This gear drives a servo's output and so has the most heavily loaded pinion in the train. It turns on a fixed 1 mm steel pin and rests on the gear below; z is from that face.

From above, a cover boss at z 7.0 limits it; leave 0.2 mm of end play. The second gear, 5.7 mm away, has an acetal pinion of 11 teeth, module 0.25, 25°, shift +0.45, from z −0.3 to 2.4, and the reduction is 3.09. That gear's wide wheel lies under this one, its top as high as z −0.1. On the same axis the output wheel has 27 teeth, module 0.3, 25°, shift +0.13, from z 2.5 to 6.9, reduction 2.7.

At stall it carries 54 mN m; in steady use a third of that. Unloaded it turns at about 230 rpm. Greased. Moulded bores vary by up to 0.065 mm. 300,000 a year are needed.

At the output pinion the tooth force is 54 N mm / 1.54 mm = 35 N, so everything here serves tooth width. The wheel has 34 teeth on a 2.2 mm face. The 10-tooth pinion takes all the height left, 4.6 mm, and the piece ends at 6.8 mm to leave the end play.

The pinion is shifted by +0.4, which thickens its roots. Between roots and bore there is about 0.7 mm of rim, roughly a tooth's height. Stress at stall is estimated at 54 MPa against acetal's yield near 68, to be tested. That makes moulded acetal enough, without metal.

The bore is 1.04 mm, free on the pin over the mould's whole variation, with a countersink below so the gear drops on easily.

Three gates feed the wheel from its underside. Their wells are 0.4 mm deep, because the second gear's wheel can come within 0.1 mm.

The part in FreeCAD (millimetres):

```python
"""Third gear."""

import math
import FreeCAD as App
import Part
from FreeCAD import Vector

ADDENDUM, DEDENDUM, BACKLASH, TIP_LAND = 1.1, 1.25, 0.1, 0.25  # in modules; long teeth keep the contact ratio over 1.1 with all play taken up
STAGE_3 = (0.25, 11, 34, 0.45, -0.14, 25, DEDENDUM, BACKLASH)
STAGE_4 = (0.3, 10, 27, 0.4, 0.13, 25, DEDENDUM, BACKLASH)
RUN_PLAY = 0.04
END_PLAY = 0.2
WHEEL_GAP = 0.3
GAP = 0.2
FACE_1, FACE_2, FACE_3, FACE_4 = 0.7, 1.2, 2.2, 4.4  # face widths of the wheels
GEAR_1_Z = 15.6
GEAR_2_Z = GEAR_1_Z + FACE_1 + WHEEL_GAP
GEAR_3_Z = GEAR_2_Z + FACE_2 + WHEEL_GAP
OUTPUT_Z = GEAR_3_Z + FACE_3 + WHEEL_GAP
OUTPUT_WHEEL_TOP = OUTPUT_Z + FACE_4
STACK_CEILING = OUTPUT_WHEEL_TOP + END_PLAY / 2  # both stacks float by END_PLAY under it; the output gear stands in the middle of its float
PIN_D = 1
GEAR_GATES, GEAR_WELL, GATE_MARK = 3, 1.2, 0.5  # each gear's pin gates are sunk until their marks clear the next piece
GEAR_3_WELLS = (3, GATE_MARK - (WHEEL_GAP - END_PLAY))


def gear_plan(module, teeth, shift, angle, dedendum, thinned, turn, z):
    """Involute spur teeth with rounded roots at height z, one of them centred on the angle turn."""
    pressure = math.radians(angle)
    pitch_r = module * teeth / 2
    base_r, root_r, tip_r = pitch_r * math.cos(pressure), pitch_r - module * (dedendum - shift), pitch_r + module * (ADDENDUM + shift)
    thick = module * (math.pi / 2 + 2 * shift * math.tan(pressure) - thinned)

    def half(r):
        roll = math.acos(min(base_r / r, 1))
        return thick / (2 * pitch_r) + math.tan(pressure) - pressure - math.tan(roll) + roll

    def spot(r, way):
        return Vector(r * math.cos(way), r * math.sin(way), z)

    def flank(side, radii):
        curve = Part.BSplineCurve()
        curve.interpolate([spot(r, side * half(r)) for r in radii])
        return curve.toShape()

    while 2 * tip_r * half(tip_r) < TIP_LAND * module:
        tip_r -= module / 100
    foot_r = max(base_r, root_r + 0.3 * module)
    radii = [foot_r + (tip_r - foot_r) * f for f in (0, 0.1, 0.3, 0.6, 1)]
    step = 2 * math.pi / teeth
    tooth = [
        flank(-1, radii),
        Part.Arc(spot(tip_r, -half(tip_r)), spot(tip_r, 0), spot(tip_r, half(tip_r))).toShape(),
        flank(1, radii[::-1]),
        Part.Arc(spot(foot_r, half(foot_r)), spot(root_r, step / 2), spot(foot_r, step - half(foot_r))).toShape(),
    ]
    edges = [edge.rotated(Vector(0, 0, 0), Vector(0, 0, 1), turn + k * 360 / teeth) for k in range(teeth) for edge in tooth]
    return Part.Face(Part.Wire(edges))


def pinion_plan(stage, toward, z):
    """A stage's pinion, with a tooth toward its wheel."""
    module, teeth, _, shift, _, angle, dedendum, _ = stage
    return gear_plan(module, teeth, shift, angle, dedendum, BACKLASH / 2, toward, z)


def wheel_plan(stage, toward, z):
    """A stage's wheel, with a gap toward its pinion."""
    module, _, teeth, _, shift, angle, _, backlash = stage
    return gear_plan(module, teeth, shift, angle, DEDENDUM, backlash - BACKLASH / 2, toward + 180 / teeth, z)


def gate_wells(radius, deep):
    """The wells of the pin gates in a wheel's underside."""
    well = Part.makeCylinder(GEAR_WELL / 2, deep, Vector(radius, 0, 0))
    return [well.rotated(Vector(0, 0, 0), Vector(0, 0, 1), k * 360 / GEAR_GATES) for k in range(GEAR_GATES)]


def compound_gear(wheel, face, wheel_toward, pinion, high, pinion_toward, wells):
    """A wheel with the next stage's pinion on top."""
    gear = wheel_plan(wheel, wheel_toward, 0).extrude(Vector(0, 0, face))
    gear = gear.fuse(pinion_plan(pinion, pinion_toward, face).extrude(Vector(0, 0, high - face))).removeSplitter()
    return gear.cut(gate_wells(*wells))


def pin_gear(*sizes):
    """A compound gear that drops over the gear pin, and spins on it."""
    gear = compound_gear(*sizes)
    bore = Part.makeCylinder((PIN_D + RUN_PLAY) / 2, gear.BoundBox.ZMax + 2, Vector(0, 0, -1))
    sink_r = PIN_D / 2 + GAP
    sink = Part.makeCone(sink_r, 0, sink_r)
    return gear.cut(bore).cut(sink)


result = pin_gear(STAGE_3, FACE_3, 180, STAGE_4, STACK_CEILING - END_PLAY - GEAR_3_Z, 180, GEAR_3_WELLS)
Part.show(result)
```
